A robot arm turns on this part. Positions are from the turning axis.

- Four posts hold it by M4 screws: 30 ahead and 60 behind, 52 to each side.
- A ring bearing lies against its underside, outer ring 66 mm outside and 58.4 inside. This part clamps that ring. A housing below has six M3 threads on a 75 mm circle.
- A rotating hub, 54 mm across, passes up through the middle.
- The drive pinion's upper end, 50 behind, runs in a pressed bush of 10 mm outside diameter. Tooth force is up to 100 N.
- Four M3 standoffs hang below: 42 and 68 behind, 27 to each side.
- A radio receiver hangs clear of the turret on two M3 screws from below: 100.5 and 143.5 behind, 55 right.
- A disc 134 mm across turns above, its underside 6 mm over the posts' tops.
- Keep weight low. One a year.

Everything here bolts to one plane, so a flat plate of 3 mm 6061 is laser-cut and tumbled. With 3 mm, the M4 screw heads still pass under the turning disc with 0.8 mm to spare.

The 62 mm bore is the key size. It clears the 54 mm hub, and leaves a land 2 mm wide over the bearing's outer ring, which the six screws draw up against the housing.

The pinion's bush hole is reamed, because it holds the pinion against 100 N of tooth force. The gears' centre distance also depends on the housing, which can shift 0.2 mm in the screws' 3.4 mm holes: set the gears to run freely, then tighten the six screws, before the disc goes on.

The front edge is rounded to match the disc. At the right rear a tail 24 mm wide runs to 162 mm behind the axis for the receiver, with two M3 threads.

Three curved slots, 16 mm wide on a radius of 54, take out weight. They leave a 5 mm rim outside and about 7 mm of metal to the bearing's screw holes.

The part in CadQuery (millimetres):

```python
"""Deck. Origin on the turntable's axis; the tail carries the receiver."""

import math
import cadquery as cq

PLATE = 3
CLEAR = {3: 3.4, 4: 4.5}
FRONT_BAR_X = (-200, -110)
POST_Y = 52
POSTS = [(x, s * POST_Y) for x in FRONT_BAR_X for s in (-1, 1)]
TABLE_X = -170
DISC_D = 134
DECK_REAR = 78
DECK_SLOT_R, DECK_SLOT_W, DECK_SLOTS = 54, 16, ((50, 48), (142, 76), (262, 48))  # start and sweep; they save weight
TAIL_W, TAIL_END = 24, 162
RECEIVER_X = 122
RECEIVER_HOLES = 43
HOUSING_PCD = 75
DECK_BORE = 62
TABLE_CUT = dict(module=1, teeth=75, backlash=0.1)
TABLE_PINION_CUT = dict(module=1, teeth=25, backlash=0.08)
HANGERS = [(x, y) for x in (42, 68) for y in (-27, 27)]
TABLE_BUSH = 10


def polar(r, angle):
    return r * math.cos(math.radians(angle)), r * math.sin(math.radians(angle))


def ring(pcd, count=4, first=45):
    return [polar(pcd / 2, first + 360 * k / count) for k in range(count)]


def centres(a, b):
    return a["module"] * (a["teeth"] + b["teeth"]) / 2


TABLE_CENTRES = centres(TABLE_CUT, TABLE_PINION_CUT)
TAIL_Y = (DISC_D - TAIL_W) / 2
RECEIVER_SCREWS = [(RECEIVER_X + s * RECEIVER_HOLES / 2, TAIL_Y) for s in (-1, 1)]


def outline(*points):
    """A polygonal plate; a third number rounds that corner."""
    plate = cq.Workplane("XY").polyline([p[:2] for p in points]).close().extrude(PLATE)
    for x, y, *radius in points:
        if radius:
            plate = plate.edges(cq.selectors.NearestToPointSelector((x, y, PLATE / 2))).fillet(radius[0])
    return plate


def circles(d, points):
    return cq.Workplane("XY").pushPoints(points).circle(d / 2).extrude(PLATE)


def arc_slot(start, sweep_angle):
    inner, outer = DECK_SLOT_R - DECK_SLOT_W / 2, DECK_SLOT_R + DECK_SLOT_W / 2
    middle, end = start + sweep_angle / 2, start + sweep_angle
    return (
        cq.Workplane("XY")
        .moveTo(*polar(inner, start))
        .threePointArc(polar(inner, middle), polar(inner, end))
        .tangentArcPoint(polar(outer, end), relative=False)
        .threePointArc(polar(outer, middle), polar(outer, start))
        .tangentArcPoint(polar(inner, start), relative=False)
        .close()
        .extrude(PLATE)
    )


r = DISC_D / 2
deck = outline((-r, -r, r - 1), (DECK_REAR, -r, 3), (DECK_REAR, r - TAIL_W, 5), (TAIL_END, r - TAIL_W, 4), (TAIL_END, r, 4), (-r, r, r - 1))
deck = deck.cut(circles(DECK_BORE, [(0, 0)]))
for start, sweep_angle in DECK_SLOTS:
    deck = deck.cut(arc_slot(start, sweep_angle))
deck = (
    deck.cut(circles(CLEAR[4], [(x - TABLE_X, y) for x, y in POSTS]))
    .cut(circles(CLEAR[3], ring(HOUSING_PCD, 6, 0) + HANGERS))
    .cut(circles(TABLE_BUSH, [(TABLE_CENTRES, 0)]))
    .cut(circles(3, RECEIVER_SCREWS))
)

result = deck
```
